- Holds one corner of an electrical mounting panel inside a machine's cabinet; each of two panels has four such points.
- Behind it is an 8 mm steel wall whose outside must stay smooth and unpierced.
- In front is a 5 mm aluminium panel, held by an M6 x 16 screw put in from the front.
- Screw ends stick out up to 2 mm behind the panel, and air should pass there.
- The heavier panel weighs 12 kg with its units and cables, with the centre of mass about 80 mm in front of the wall; corner points are 364 mm apart vertically.
- The panel may be taken out several times in the machine's life.
- Yearly need: 480.

The wall may not be drilled, so the support is welded to its inside and brings its own thread. A slice of 20 mm round S235 bar does this: sawn 20 mm long, drilled, tapped M6 and painted with the cabinet.

The load is small. Twelve kilograms at 80 mm pulls on the upper two bosses with 120 x 80 / 364 = 26 N together. The diameter gives room for a weld all round and a 7 mm wall outside the thread.

The length keeps the panel 20 mm off the wall, well clear of the 2 mm screw ends, with a gap for air. The thread runs right through, so the tap has a free way out. The M6 x 16 screw takes up 11 mm of it and can't bottom.

The model, in OpenSCAD:

```openscad
// Panel boss.

$fn = 96;

BOSS_L = 20;
POST_D = 20;
HOLE_D = 6;
eps = 0.01;

difference() {
    cylinder(d = POST_D, h = BOSS_L);
    translate([0, 0, -eps])
        cylinder(d = HOLE_D, h = BOSS_L + 2 * eps);
}
```
